- Seals a plastic encoder cover against the flat rear face of a motor housing, to IP65.
- Datum: shaft axis, y up.
- Housing face: a square 79.1 across with relieved corners; the casting's draft brings it down from 80. A groove between radius 30 and 33.5 takes the cover's locating tabs.
- Cover: the same outline, 79.2 across. Stops at its four screws hold it 0.8 off the housing. They are 5.6 across, at radius 41, at 60°, 150°, 240° and 330°.
- Four other screw heads, 7 across, stand on the housing at radius 41, at 30°, 120°, 210° and 300°, outside the sealed space. The cover is notched round each of them. The notch at 30° is bounded by x = 31.3 and y = 15.8, with a corner radius of 4.5, and the others are the same, turned by 90°. The notch's wall is 1.65 thick at the rim.
- At the top the cover carries a cable boss, 28 wide, reaching beyond the housing.
- About 100 °C, splashing water.
- 50,000 a year.

With the gap fixed at 0.8 by the stops, a 1 mm sheet is squeezed by a fifth. That seals without bowing the plastic cover. Silicone keeps its spring at 100 °C. The part is flat, so a steel-rule die cuts it from sheet in one stroke, holes included.

The outline stands 0.2 outside the cover's edge, so a slightly shifted gasket still lies under the rim. Only at the four cut-outs does it end flush with the cover's notches. The holes for the stops let it shift by 0.1, which still leaves 1.55 of the notch's 1.65 wall on rubber. Inside it stops at radius 33.5, clear of the locating tabs.

The holes for the stops are 5.8, 0.1 wider a side, so no rubber is trapped under them to spoil the gap. Four cut-outs at the lobes go round the other screw heads and leave those outside the seal.

A lip 30 wide reaches up to y = 41.5 and lies under the foot of the cable boss.

The model, in CadQuery:

```python
"""Cover gasket."""

import cadquery as cq

SQUARE = 80
RELIEF_AT, RELIEF_R, LOBE_R = 25, 10, 3.5
SCREW_R = 41
COVER_ANGLE = 60
RIM_R = 30
RIM_GROOVE_W = 3.5
GASKET_T = 1
COVER_INSET = 0.4
HEAD_NOTCH = (31.3, 15.8, 4.5)
BOSS_W = 28
COLLAR_D = 5.6


def reach(edge):
    """Larger of the edge's distances from the two centre planes."""
    return max(abs(edge.Center().x), abs(edge.Center().y))


def body_outline(height, inset=0):
    """The square with its corners relieved for the mounting bolts."""
    side = SQUARE - 2 * inset
    relief_at = RELIEF_AT - inset
    return (
        cq.Workplane("XY")
        .rect(side, 2 * relief_at)
        .extrude(height)
        .union(cq.Workplane("XY").rect(2 * relief_at, side).extrude(height))
        .edges("|Z")
        .filter(lambda e: reach(e) > side / 2 - 0.01)
        .fillet(LOBE_R - inset)
        .edges("|Z")
        .filter(lambda e: reach(e) < relief_at + 0.01)
        .fillet(RELIEF_R + inset)
    )


def lobe_tip(x, y, radius, height):
    """A patch over the tip of one lobe of the outline."""
    return (
        cq.Workplane("XY")
        .box(20, 20, height, centered=False)
        .edges("|Z")
        .fillet(radius)
        .translate((x, y, 0))
    )


# a lip at the foot of the cable boss
lip = (
    cq.Workplane("XY")
    .center(0, SQUARE / 2 - 1)
    .rect(BOSS_W + 2, 5)
    .extrude(GASKET_T)
    .edges("|Z")
    .fillet(1.2)
)

gasket = body_outline(GASKET_T, COVER_INSET - 0.2).union(lip)

notch = lobe_tip(*HEAD_NOTCH, GASKET_T)
for angle in (0, 90, 180, 270):
    gasket = gasket.cut(notch.rotate((0, 0, 0), (0, 0, 1), angle))

rim = cq.Workplane("XY").circle(RIM_R + RIM_GROOVE_W).extrude(GASKET_T)
collars = (
    cq.Workplane("XY")
    .polarArray(SCREW_R, COVER_ANGLE, 360, 4)
    .circle(COLLAR_D / 2 + 0.1)
    .extrude(GASKET_T)
)

result = gasket.cut(rim).cut(collars)
```
